An aluminium arm, 32 mm wide, swings 30 degrees over an aluminium plate with a gap of 3.2 mm, and something replaceable must carry its free end there without grease. About the arm's pivot, the plate ends at 256 mm radius and a steel pin hanging from the arm sweeps past at 262 mm. The plate has three M3 threads for fastening, 236 mm from the pivot and 16 degrees apart. The strip sees about 120 N when a wheel hangs on the arm, while the pivot takes the twist of the grip; 30 are needed a year.

Aluminium sliding on aluminium would gall, so the surface between them is acetal, which runs dry. Sheet 3 mm thick fills the 3.2 mm gap but leaves the arm about 0.2 mm free.

The strip is an arc about the pivot, from 228 to 256 mm radius, flush with the plate's edge and clear of the pin. It spans 38 degrees: 30 for the swing and the rest for the arm's own width, so the arm never drops off an end. Lying flat, the arm presses with 120 N over 32 x 28 mm less one countersink, about 0.14 MPa.

Three countersunk M3 screws hold it, so a worn strip can be changed. Their heads lie in the arm's path, and if they were flush, the arm would rub on steel with the first wear. So the countersinks are 7.7 mm across, where a flush head needs 6.7: that sinks the heads 0.5 mm and leaves 0.84 mm of acetal under the cones. The strip is then changed before 0.5 mm has worn off. A laser cuts the outline from sheet without tooling, and the countersinks follow.

CAD program (build123d, mm):

```python
"""Wear strip. The origin is the middle of the plate, and the arm's pivot lies at x = 321; z = 0 rests on the plate, and the arm slides on z = 3."""

import functools
import math
from build123d import *

CLEAR = {3: 3.4, 4: 4.5, 5: 5.5, 6: 6.6, 8: 9, 10: 11}
SINK = 2.24  # head of an ISO 10642 screw, in diameters
PIVOT_R = 321
SWEEP_R = 256
STRIP_T, STRIP_W, STRIP_ANGLES, STRIP_SCREW_R, STRIP_SCREW_ANGLES = 3, 28, (229, 267), 236, (232, 248, 264)
STRIP_WEAR = 0.5  # the screw heads lie this far below the face that the arm slides on


def polar(radius, angle, about=(0, 0)):
    return about[0] + radius * math.cos(math.radians(angle)), about[1] + radius * math.sin(math.radians(angle))


PIVOT_XY = (PIVOT_R, 0)
STRIP_SCREWS = [polar(STRIP_SCREW_R, angle, PIVOT_XY) for angle in STRIP_SCREW_ANGLES]


def countersunk(size, sunk=0):
    """At 90 degrees, the head sinks by as much as the radius grows."""
    CounterSinkHole(CLEAR[size] / 2, SINK * size / 2 + sunk, counter_sink_angle=90)


def sector(radii, angles, about=(0, 0)):
    with BuildSketch() as outline:
        with BuildLine():
            inner, outer = (CenterArc(about, r, angles[0], angles[1] - angles[0]) for r in radii)
            Line(inner @ 0, outer @ 0)
            Line(inner @ 1, outer @ 1)
        make_face()
    return outline.sketch


@functools.cache
def strip_outline():
    with BuildSketch() as outline:
        add(sector((SWEEP_R - STRIP_W, SWEEP_R), STRIP_ANGLES, PIVOT_XY))
        fillet(outline.vertices(), 2)
    return outline.sketch


with BuildPart() as strip:
    extrude(strip_outline(), STRIP_T, dir=(0, 0, 1))
    with Locations(Plane.XY.offset(STRIP_T)), Locations(*STRIP_SCREWS):
        countersunk(3, STRIP_WEAR)

result = strip.part
```
